All external cables of our XY stage plug in at one fixed place, and I need the panel for it. 200 a year.

It stands on a flat tray, whose top is z = 0, at the tray's end, x = 0. The user plugs in from the +x side. It holds four M12 x 1 panel connectors in a row along y, fitted from behind, each with a 16 mm collar behind and a nut 18 across flats in front. The tray has two M4 studs 15 mm behind the end and 50 mm apart.

The panel also needs a place for a pressed-in M4 earth stud with a ring terminal. The carriage sweeps over at z 52. Expect people to tug a cable with 100 N. The panel must conduct, as the connectors' shells are earthed through it.

An angle from one piece of sheet is enough: 2 mm DC01, laser-cut and bent once at 2 mm radius, then zinc-plated so that it conducts.

The upright is 29 mm high, well under the carriage, and 116 mm long. Four 12.3 mm holes sit 25 mm apart, which leaves about 4 mm between the corners of neighbouring nuts. Their centres are 16 mm above the tray, so the collars clear the foot.

The foot points backward, 24 mm deep, and leaves the front free for the user's plugs. Its two 4.5 mm holes lie midway between connectors, where the nuts have room; they go on before the connectors. A 4 mm hole near one end takes the earth stud, clear of the connectors.

A 100 N tug acts 14 mm above the foot. Even if only 25 mm of the bend carried it, the stress would be about 84 MPa.

CAD program (build123d, mm):

```python
"""Plug panel. Here z = 0 is the tray's underside, so the tray's top, on which the foot stands, is z = 3; y counts from the middle of the stage's lower base."""

import math
from types import SimpleNamespace
from build123d import *

LENGTH = 1040  # of a base, between the end caps
STROKE, OVERTRAVEL = 560, 10
REACH = STROKE / 2 + OVERTRAVEL
PARKED = 60
CLEAR = {3: 3.4, 4: 4.5, 5: 5.5, 8: 9, 12: 13.5}  # ISO 273 medium
FLANGE_Z = 20
TRACK_Z = 32
SEAT_Z = 42
RIB_IN = 23
BOLT_WALL = 12
MOUNT_INSET, MOUNT_PITCH, MOUNT_COUNT = 16, 100, 11
BOLT_Z, TRAY_SCREW_Z = 25, 8.5
WING_ROW, DOWEL_Y, Y_SHIFT = 150, 36, 50  # where the upper base sits on the lower carriage
RAIL_L = 846
RAIL_H = 17.5
RAIL_PITCH = 60
BLOCK_X = 70
BLOCK_L = 77.5
BLOCK_W = 44
BLOCK_H = 30
BLOCK_HOLES = (36, 32)
TRACK_L = 864
TRACK_PLATE = 4.5
TRACK_HOLES = (48, 72)
COIL_PITCH = 50
TAPE_INSET = 18
READER_X = -14
READER_HOLES = 18
NIPPLE_Z = 24
FEED_X = 32
RING_ROOM = (7.4, 1.2)
SIDE_TOP = 70
SIDE_SCREW = (4.5, 57)
COVER_EDGE = 88
COVER_SCREW = (12, 95)
MAGNET_W, MAGNET_T = 4, 1.5
HOOK_T = 0.4
HOOK_SCREW = 28
SLIDER_SCREW = (80, 7)
SLOT_Z = (SIDE_TOP + COVER_EDGE) / 2
CAP_T = 28
CAP_THIN = 15
CAP_CREASE = 28
CAP_TOP = 109
SCREW_SEAT = 11
PORT_SINK = 2
EARTH_Z = 35
EARTH_SEAT = 26
CAP_LEAN = math.degrees(math.atan((CAP_T - CAP_THIN) / (CAP_TOP - CAP_CREASE)))
CAP_FRONT = Location((0, CAP_CREASE, CAP_T), (-CAP_LEAN, 0, 0))
POST_Y = 35
POST_Z = 72.5
SPRING_L = 96
CUP_DEEP = 36
SADDLE_Z = SEAT_Z + BLOCK_H
SADDLE_TOP = 86
SADDLE_HALF = 110
WEB_IN = 2
SKIRT_Z = 64
HEAD_SINK = 3
ROLLER_X = 80
AXLE_D = 5
AXLE_L = 30
AXLE_SCREW = (6.5, 12)
AXLE_Z = SADDLE_TOP - AXLE_D / 2
DUCT_X = (29, 38)
DUCT_Z = 96.5
RISER_Y = (3.5, 14)
RISER_Z = 100
GUTTER_Y = 30
GUTTER_Z = 82
TIE_IN = 21
FIXTURE_IN = 4.5  # holes by which the saddle is bolted down while its underside is milled
GALLERY_Z = 79
GALLERY_STEP = 30
TENON_Y = 28
TENON_SCREWS = (-18, -7)
NOSE_SCREW = (17, 105)
NOSE_GRIP = 22
PIN_AT = (7, 96.5)
PIN_L = 12
SHEET, BEND_R = 2, 2
BOX_W = 52
BOX_FLOOR = 58
BOX_TOP = 92
BOX_SCREWS, BRACKET_SCREWS, WING_SCREW_Z, LID_SCREWS = (80, 102), (-30, 0), 103, ((74, 43), (140, 11))
BOX_EARTHS = ((44, 18), (44, 32))
STUD_D = 4
LUG_T = 0.8
WALL_EARTH, STRAP_AT = (120, 72), (-176, 84)  # an earth strap runs from the lower box to the upper base's sole
BRACKET_WALL = 4
BRACKET_T = 10
CHAIN_H = 16
CHAIN_R = 44
CHAIN_END = 9
CHAIN_SCREW = 15
CHAIN_PLATE = 2.5
LANE_Y = 28
LANE_PITCH = 48
CLAMP_L = 12
CLAMP_H = CHAIN_H
CLAMP_SINK = 5.5
CLAMP_X = 18
TRAY_T = 3
ROOT_W = 6
APRON_X = -105
RETURN_Y = 82
PANEL_H, PANEL_FOOT, PANEL_STUD_X, PLUG_Z, PLUG_PITCH, PLUG_HOLE = 32, 24, -15, 19, 25, 12.3
LOCK_T = 3
LOCK_PITCH = 40
LOW_RUN = TRAY_T + CHAIN_H / 2
HIGH_RUN = LOW_RUN + 2 * CHAIN_R
BRACKET_Z = HIGH_RUN - CHAIN_H / 2
X = SimpleNamespace(
    name="X", half=125, rail=83, bolt_y=73, bolt_room=20, bolt_seat=14, bolt_l=35, ports=((-83, 67), (83, 67)), earth=-113,
    wing=110, wing_in=WEB_IN, wing_out=42, band=0, wing_top=109, face=113, nose_r=(28, 6),
    at=-PARKED, chains=2, links=32, loop=-388, anchor=-175, tray=(-520, 0), tray_screws=[-440, -280, -75], lock=-140, bond=[-60])
Y = SimpleNamespace(
    name="Y", half=100, rail=66, bolt_y=63, bolt_room=35, bolt_seat=17.5, bolt_l=40, ports=((0, 84),), earth=90,
    wing=140, wing_in=11, wing_out=22, band=1, wing_top=111, face=112, nose_r=(10, 3),
    at=PARKED, chains=1, links=23, loop=-146, anchor=9, tray=(-340, 95), tray_screws=[*range(-320, 0, 100)], lock=80, bond=[])
X.place = Location()
Y.place = Location((X.at, Y_SHIFT, X.face), (0, 0, -90))
SIDES = (-1, 1)


def grid(dx, dy, nx, ny, x=0, y=0):
    return [(x + (i - (nx - 1) / 2) * dx, y + (j - (ny - 1) / 2) * dy) for i in range(nx) for j in range(ny)]


for f in (X, Y):  # the hole patterns of each axis
    f.side = f.half + f.wing_out + f.band
    f.floor, f.ledge, f.seat = f.bolt_y - BOLT_WALL, f.rail - RIB_IN, f.rail + BLOCK_W / 2 + 1
    f.lead_ways = [(GUTTER_Y, f.half + RISER_Y[1], GUTTER_Z), (f.half + RISER_Y[0], f.half + RISER_Y[1], RISER_Z)]
    f.lock_screws = [f.lock, f.lock - LOCK_PITCH]
    f.groove_holes = f.tray_screws + f.lock_screws + f.bond
    f.lanes = [LANE_Y + k * LANE_PITCH for k in range(f.chains)]
    f.rail_holes = grid(RAIL_PITCH, 2 * f.rail, RAIL_L // RAIL_PITCH, 2)
    f.track_holes = grid(*TRACK_HOLES, TRACK_L // TRACK_HOLES[0], 2)
    f.blocks = grid(2 * BLOCK_X, 2 * f.rail, 2, 2)
    f.block_holes = [p for x, y in f.blocks for p in grid(*BLOCK_HOLES, 2, 2, x, y)]
    f.coil_holes = grid(COIL_PITCH, COIL_PITCH, 4, 2)
    f.reader_holes = grid(READER_HOLES, 0, 2, 1, READER_X, f.rail - TAPE_INSET)
    f.tie_holes = grid(7.8, 0, 3, 1, sum(DUCT_X) / 2, f.half - TIE_IN)
    f.axle_holes = grid(2 * (ROLLER_X - AXLE_SCREW[0]), 2 * AXLE_SCREW[1], 2, 2)
    f.cover_screws = [(s * (f.half - COVER_SCREW[0]), COVER_SCREW[1]) for s in SIDES]
    f.side_screws = [(s * (f.half - SIDE_SCREW[0]), SIDE_SCREW[1]) for s in SIDES]
    f.hook_holes = [(s * (f.half - HOOK_SCREW), SLOT_Z) for s in SIDES]
    f.fixture_holes = grid(2 * BLOCK_X, 2 * (f.half - FIXTURE_IN), 2, 2)
    f.slider_holes = grid(2 * SLIDER_SCREW[0], 2 * (f.half + SLIDER_SCREW[1]), 2, 2)
POSTS = grid(2 * POST_Y, 0, 2, 1, 0, POST_Z)
FEED_HOLES = grid(2 * (BLOCK_X + FEED_X), 2 * Y.rail, 2, 2)
STACK_HOLES = grid(2 * (Y.half - MOUNT_INSET), 2 * WING_ROW, 2, 2)
STACK_DOWEL = (DOWEL_Y, WING_ROW)
X.mount_holes = grid(MOUNT_PITCH, 2 * (X.half - MOUNT_INSET), MOUNT_COUNT, 2)
Y.mount_holes = [(Y_SHIFT - y, x) for x, y in STACK_HOLES]
TENON_HOLES = [p for x in TENON_SCREWS for p in grid(2 * (X.wing + x), 2 * (X.half + TENON_Y), 2, 2)]
CUP_L = LENGTH / 2 - REACH - SADDLE_HALF - SPRING_L
POST_L = SPRING_L + CUP_L - CUP_DEEP


def facing(at, normal):
    """A place on a face, its z pointing out of the face."""
    return Plane(at, z_dir=normal).location


def on_top(points, z):
    return [Pos(x, y, z) for x, y in points]


def beneath(points, z):
    return [Pos(x, y, z) * Rot(180, 0, 0) for x, y in points]


def on_ends(points, x):
    return [facing((s * x, y, z), (s, 0, 0)) for s in SIDES for y, z in points]


def in_groove(xs, y):
    return [facing((x, y, TRAY_SCREW_Z), (0, 1, 0)) for x in xs]


def up_front(points):
    """Places on the leaning front, measured from the crease."""
    return [(x, (z - CAP_CREASE) / math.cos(math.radians(CAP_LEAN)), *r) for x, z, *r in points]


def gallery_mouths(deep=0):
    return [facing((s * (BLOCK_X + FEED_X), Y.half + Y.wing_out - deep, GALLERY_Z), (0, 1, 0)) for s in SIDES]


def saddle_nipples():
    return on_ends([(0, GALLERY_Z)], SADDLE_HALF)


def on_wing_ends(spot, out=0):
    return on_ends([(s * (Y.half + spot[0]), spot[1]) for s in SIDES], Y.wing + out)


def on_wing(xs, y):
    return [facing((x, y, WING_SCREW_Z), (0, 1, 0)) for x in xs]


def bent(corners, start, end, plane=Plane.YZ, t=SHEET, r=BEND_R):
    """A strip of sheet whose middle runs through the corners, drawn from start to end along the plane's normal."""
    with BuildPart() as strip:
        with BuildSketch(plane.offset(start)):
            with BuildLine():
                FilletPolyline(corners, radius=r + t / 2)
            trace(line_width=t)
        extrude(amount=end - start, dir=plane.z_dir)
    return strip.part


def box_studs():
    """Earth studs for the cable and the coil, and one outside for what the carriage carries."""
    return on_top(BOX_EARTHS, BOX_FLOOR) + [facing((WALL_EARTH[0], BOX_W - SHEET, WALL_EARTH[1]), (0, 1, 0))]


PLUGS = [X.side + LANE_Y + LANE_PITCH / 2 + y for _, y in grid(0, PLUG_PITCH, 1, 4)]
PANEL_Y = PLUGS[0] - 28, PLUGS[-1] + 13
PANEL_HOLES = [(PANEL_STUD_X, y + PLUG_PITCH / 2) for y in PLUGS[::2]]
PANEL_EARTH = PANEL_STUD_X, PLUGS[0] - 18


def shelf_holes(f):
    """Screws of the chains' moving ends, and of their cable clamps."""
    return [(CHAIN_END - 15, y + s * CHAIN_SCREW) for y in f.lanes for s in SIDES], [(CLAMP_X, y) for y in f.lanes]


def tray_holes(f):
    """Studs for the chains' fixed ends and the plug panel, and standoffs for the cable clamps."""
    studs = [(f.anchor - 15, f.side + y + s * CHAIN_SCREW) for y in f.lanes for s in SIDES] + PANEL_HOLES * (f is X)
    foot = f.anchor + CLAMP_X - CHAIN_END
    return studs, [(foot, f.side + y) for y in f.lanes] + [(x, f.side + LANE_Y + RETURN_Y) for x in (foot, APRON_X + CLAMP_L) if f is Y]


RELAY = Y_SHIFT - X.side - X.lanes[1], Y.side + LANE_Y  # a clamp under the upper tray, in line with the second lower chain


def clamp_seats(points, z):
    """In all but an axis's first clamp the cables have changed sides."""
    return [Location((x, y, z), 180 * (k > 0)) for k, (x, y) in enumerate(points)]


def clamp_places(name, seats, sunk):
    return {f"{name} bed": seats, f"{name} cap": [seat * Pos(0, 0, CLAMP_H) * Rot(0, 180, 0) for seat in seats],
            f"{name} {sunk}": [seat * Pos(0, 0, CLAMP_H - CLAMP_SINK) for seat in seats]}


def fixed_places(f):
    """Copies that stand still on an axis."""
    caps = [Rot(0, 0, turn) * Plane.YZ.offset(LENGTH / 2).location for turn in (0, 180)]
    inside = [cap * Rot(180, 0, 0) for cap in caps]
    bolts = [cap * Pos(s * f.bolt_y, BOLT_Z, f.bolt_seat) for cap in caps for s in SIDES]
    posts = [cap * Pos(y, -z) for cap in inside for y, z in POSTS]
    sides = [Rot(0, 0, turn) * Pos(0, f.half) for turn in (0, 180)]
    hooks = [cap * Location((s * f.half, -SLOT_Z, 0), 180 * (s < 0)) for cap in inside for s in SIDES]
    earth = caps[f is X] * Pos(f.earth, EARTH_Z, EARTH_SEAT)
    flip, (studs, clamps) = Rot(0, 180 * (f is Y), 0), tray_holes(f)
    seats = clamp_seats(clamps, TRAY_T) + [Location((*RELAY, 0), (180, 0, -90))] * (f is Y)
    plugs = [facing((-SHEET, y, PLUG_Z), (1, 0, 0)) for y in PLUGS if f is X]
    return {
        f"{f.name} base": [Pos()], f"{f.name} top cover": [Pos()], f"{f.name} end cap": caps, f"{f.name} tray": [Pos()],
        "Rail": [Pos(0, s * f.rail, SEAT_Z) for s in SIDES], "Rail screw": on_top(f.rail_holes, SEAT_Z + RAIL_H - 8.5),
        "Magnet track": [Pos(0, 0, TRACK_Z)], "Track screw": on_top(f.track_holes, TRACK_Z + TRACK_PLATE),
        "Encoder tape": [Pos(READER_X, f.rail - TAPE_INSET, SEAT_Z)], "Side cover": sides,
        "Edge magnet": [side * Pos(0, -MAGNET_T / 2, z) for z in (SIDE_TOP - MAGNET_W, COVER_EDGE) for side in sides],
        "Strip seal": [Pos(0, 0, SLOT_Z) * Rot(turn, 0, 0) * Pos(0, f.half) * flip for turn in (0, 180)],
        "Seal hook": hooks, "Seal screw": [hook * Pos(-HOOK_SCREW, 0, HOOK_T) for hook in hooks],
        "Stop post": posts, "Bumper spring": posts, "Bumper cup": [post * Pos(0, 0, SPRING_L) for post in posts],
        "Bumper washer": [post * Pos(0, 0, POST_L) for post in posts], "Bumper screw": [post * Pos(0, 0, POST_L + 2) for post in posts],
        f"{f.name} cap bolt": [bolt * Pos(0, 0, 2.5 * (f is Y)) for bolt in bolts], "Cap washer": bolts * (f is Y),
        "Cover screw": [cap * p for cap in caps for p in on_top(f.side_screws + f.cover_screws, SCREW_SEAT)],
        "Port plug": [cap * CAP_FRONT * p for cap in caps for p in on_top(up_front(f.ports), -PORT_SINK)],
        "Earth washer": [earth], "Earth screw": [earth * Pos(0, 0, 1)],
        "Tray screw": in_groove(f.tray_screws, f.half + ROOT_W), "Bond screw": in_groove(f.bond, f.half + ROOT_W + LUG_T),
        "Transit lock": [Location((f.lock, f.half + ROOT_W + LOCK_T, TRAY_SCREW_Z), (90, 0, 0))], "Lock screw": in_groove(f.lock_screws, f.half + ROOT_W + LOCK_T),
        f"{f.name} chain run": [Pos(0, f.side + y) for y in f.lanes], "Tray stud": on_top(studs, 0),
        "Tray nut": [Pos(x, y, TRAY_T + (SHEET if (x, y) in PANEL_HOLES else CHAIN_PLATE)) for x, y in studs],
        **clamp_places("Tray clamp", seats, "screw"), "Clamp standoff": [seat * Pos(0, 0, -TRAY_T) for seat in seats],
        "Plug panel": [Pos()] * (f is X), "Panel earth stud": on_top([PANEL_EARTH], TRAY_T) * (f is X),
        "Panel earth nut": on_top([PANEL_EARTH], TRAY_T + SHEET + LUG_T) * (f is X),
        "Power plug": plugs[::3], "Feedback plug": plugs[1:3], "Plug nut": [plug * Pos(0, 0, SHEET) for plug in plugs],
        "Stack washer": on_top(Y.mount_holes, FLANGE_Z) * (f is Y), "Stack screw": on_top(Y.mount_holes, FLANGE_Z + 1.6) * (f is Y),
        "Strap screw": beneath([STRAP_AT], -LUG_T) * (f is Y),
    }


def moving_places(f):
    """Copies that ride on an axis's carriage, about its middle."""
    turns, wing, (chain, clamps) = [Rot(0, 0, 0), Rot(0, 0, 180)], Pos(0, f.side), shelf_holes(f)
    axles = [Location((s * ROLLER_X, 0, AXLE_Z), (90, 0, 0)) for s in SIDES]
    blocks, studs = [Location((x, y, SEAT_Z), 180 * (x < 0)) for x, y in f.blocks], [wing * p for p in box_studs()]
    return {
        f"{f.name} carriage": [Pos()], f"{f.name} block": blocks, "Block screw": on_top(f.block_holes, SADDLE_TOP - HEAD_SINK),
        "Grease nipple": [block * facing((BLOCK_L / 2, 0, NIPPLE_Z), (1, 0, 0)) for block in blocks] if f is X else saddle_nipples(),
        "Gallery plug": gallery_mouths(GALLERY_STEP) * (f is Y), "Feed ring": on_top(FEED_HOLES, SADDLE_Z - RING_ROOM[1] / 2) * (f is Y),
        "Strip slider": [turn * Pos(0, f.half) for turn in turns], "Slider screw": beneath(f.slider_holes, SKIRT_Z),
        "Motor coil": [Pos(0, 0, SADDLE_Z)], "Coil screw": on_top(f.coil_holes, SADDLE_TOP),
        "Readhead": [Pos(READER_X, f.rail - TAPE_INSET, SADDLE_Z)], "Readhead screw": on_top(f.reader_holes, SADDLE_TOP),
        "Cover roller": axles, "Roller axle": [axle * Pos(0, 0, -AXLE_L / 2) for axle in axles],
        "Axle washer": on_top(f.axle_holes, SADDLE_TOP), "Axle screw": on_top(f.axle_holes, SADDLE_TOP + 1),
        f"{f.name} right seal guide": [turn * Pos(f.wing, f.half) for turn in turns],
        f"{f.name} left seal guide": [turn * Pos(f.wing, -f.half) for turn in turns],
        f"{f.name} guide screw": beneath(TENON_HOLES, SKIRT_Z) if f is X else on_wing_ends(NOSE_SCREW, NOSE_GRIP),
        "Guide pin": on_wing_ends(PIN_AT, PIN_L / 2) * (f is Y), "Lead bush": [facing((x, f.side, DUCT_Z), (0, 1, 0)) for x in DUCT_X],
        "Junction box": [wing], "Box lid": [wing], f"{f.name} chain bracket": [wing],
        "Lid standoff": [wing * p for p in on_top(LID_SCREWS, BOX_FLOOR + SHEET)], "Hole plug": [wing * p for p in beneath(clamps[:1], BOX_FLOOR)],
        "Lid screw": [wing * p for p in on_top(LID_SCREWS, BOX_TOP) + beneath(LID_SCREWS, BOX_FLOOR)],
        "Box earth stud": studs, "Box earth nut": [stud * Pos(0, 0, SHEET + LUG_T) for stud in studs],
        "Box screw": on_wing(BOX_SCREWS, f.side + SHEET), "Bracket screw": on_wing(BRACKET_SCREWS, f.side + BRACKET_WALL),
        f"{f.name} chain loop": [Pos(-f.at, f.side + y) for y in f.lanes], "Chain screw": [wing * p for p in beneath(chain, BRACKET_Z - BRACKET_T)],
        "Chain nut": [wing * p for p in on_top(chain, BRACKET_Z + CHAIN_PLATE)],
        **clamp_places("Bracket clamp", [wing * p for p in clamp_seats(clamps, BRACKET_Z)], "nut"),
        "Bracket clamp screw": [wing * p for p in beneath(clamps, BRACKET_Z - BRACKET_T)],
        "Stack dowel": [Pos(*STACK_DOWEL, f.face - 10)] * (f is X),
    }


PLACES = {}
for f in (X, Y):
    f.names, f.fixed, f.moving = {}, [], []
    for body, origin, places in ((f.fixed, f.place, fixed_places(f)), (f.moving, f.place * Pos(f.at, 0), moving_places(f))):
        for name, spots in places.items():
            known = PLACES.setdefault(name, [])
            f.names[name.removeprefix(f.name + " ")] = names = [f"{name}-{len(known) + k + 1}" for k in range(len(spots))]
            body += names
            known += [origin * spot for spot in spots]

t, z = SHEET / 2, TRAY_T + SHEET / 2
with BuildPart() as panel:
    add(bent([(-PANEL_FOOT, z), (-t, z), (-t, PANEL_H)], -PANEL_Y[1], -PANEL_Y[0], Plane.XZ))
    with Locations(*[facing((0, y, PLUG_Z), (1, 0, 0)) for y in PLUGS]):
        Hole(PLUG_HOLE / 2, SHEET)
    with Locations(*on_top(PANEL_HOLES, z + t)):
        Hole(CLEAR[4] / 2)
    with Locations((*PANEL_EARTH, z + t)):
        Hole(STUD_D / 2)

result = panel.part
```
